- Flexible seal between a mower's deck and the cutter motor's cup, which moves up and down through it.
- Datum: the top of a round well in the deck, z up, in mm.
- The well has a radius of 46 and a rim 3 mm wide on top. A ring can clamp down on that rim.
- The cup is round, 60 mm across at its lower end, and widens by 1° upward.
- The cup's lower end travels from z −87 to z −42.
- Only the cup's own weight, about 10 N with motor and disc, pulls the seal out. A hump may push the cup up at any moment.
- Wet grass, clippings and a hose below; electronics above.
- It must not rub on the well's wall.
- 60,000 a year.

The cup's weight alone has to draw the seal out, so it must unfold and not stretch. I press it in EPDM, which stands weather, with a wall of only 1 mm.

Six folds run between an inside radius of 33 mm and an outside radius of 44.5 mm. They clear the cup, and leave 1.5 mm to the well. Each fold holds about 25 mm of rubber, 150 mm in all. The folds need about 77 mm at the cup's lowest point, so they never come taut.

At the top a flange 1.6 mm thick lies on the rim. Clamped to 1.2 mm, it seals there. At the bottom a plain cuff, 2 mm thick and 1% smaller than the cup, grips before it is tied. A bead at its lower edge keeps the tie from slipping off.

The folds are undercut, but thin rubber strips off its core.

CAD program (build123d, mm):

```python
"""Lift boot. Thin and deeply folded, so that the cup's weight draws it out; its flange lies on the rim of the deck's well.

Here z = 0 lies 131 mm below the brief's datum: the well's top is at z 131, and the cup's lower end is drawn at z 84.
"""

import math
from build123d import *

TUB_WALL = 3
CUP_Z = (84, 186)
CUP_R = 30
BOOT_STRETCH, BOOT_WALL, BOOT_CUFF, BOOT_FOLD, BOOT_FOLDS, BOOT_FLANGE = 0.99, 1, 2, (33, 44.5, 6.2), 6, (1.6, 1.2)  # fold: radii and pitch; flange: free and clamped
WELL = (46, 131)


def rect(x0, x1, y0, y1, r=0):
    return [(x0, y0, r), (x1, y0, r), (x1, y1, r), (x0, y1, r)]


def outline(points, z=0, inset=0, shrink=None):
    """A closed wire through (x, y, corner radius), moved inward by inset (one for all edges, or one each); shrink comes off the radii."""
    count, spots = len(points), [Vector(p[0], p[1], z) for p in points]
    insets = inset if isinstance(inset, list) else [inset] * count
    shrink = min(insets) if shrink is None else shrink
    turn = math.copysign(1, sum(a.cross(b).Z for a, b in zip(spots, spots[1:] + spots[:1])))
    ways = [(b - a).normalized() for a, b in zip(spots, spots[1:] + spots[:1])]
    corners = []
    for k in range(count):
        a, b = ways[k - 1], ways[k]
        sine = a.cross(b).Z
        corner = spots[k] + (a * -insets[k] + b * insets[k - 1]) * (turn / sine)
        r = points[k][2] if len(points[k]) > 2 else 0
        r = r and max(r - shrink * math.copysign(1, sine * turn), 0.3)
        half = math.radians(a.get_angle(b)) / 2
        corners.append((corner - a * (r * math.tan(half)), corner + (b - a).normalized() * (r / math.cos(half) - r), corner + b * (r * math.tan(half)), r))
    edges = []
    for here, there in zip(corners, corners[1:] + corners[:1]):
        edges += [Edge.make_three_point_arc(*here[:3])] if here[3] else []
        edges.append(Edge.make_line(here[2], there[0]))
    return Wire(edges)


def sketch(points, z=0, inset=0, on=Plane.XY):
    return on * Face(outline(points, z, inset))


def section(points):
    """A sketch (r, z, corner radius) to revolve about z."""
    return sketch(points, on=Plane.XZ)


def boot_fold(wall=0):
    """The boot's inside (r, z), or with wall its outside: from the cuff on the cup through the folds to the flange."""
    (crest, bulge, pitch), rise, gap = BOOT_FOLD, 1, 1.1
    cuff, waist = BOOT_STRETCH * CUP_R + BOOT_CUFF * bool(wall), pitch - 2 * rise - gap
    points = []
    for k in range(BOOT_FOLDS + 1):
        z = WELL[1] - pitch * (BOOT_FOLDS - k)
        points += [(crest + wall, z - waist + wall), (crest + wall, z - wall)] if k else [(cuff, CUP_Z[0] + 1), (cuff, z - wall)]
        points += [(bulge - BOOT_WALL + wall, z + rise - wall), (bulge - BOOT_WALL + wall, z + rise + gap + wall)]
    return points[:-1]


inside, outside, top, edge = boot_fold(), boot_fold(BOOT_WALL), WELL[1] + BOOT_FLANGE[0], WELL[0] + TUB_WALL
cuff, low = outside[0]
with BuildPart() as boot:
    revolve(section([*inside, (inside[-1][0], top), (edge, top), (edge, WELL[1]), *reversed(outside)]), Axis.Z)
    revolve(section(rect(cuff - 1, cuff + 1.2, low, low + 1)), Axis.Z)  # a bead keeps the tie in place

result = boot.part
```
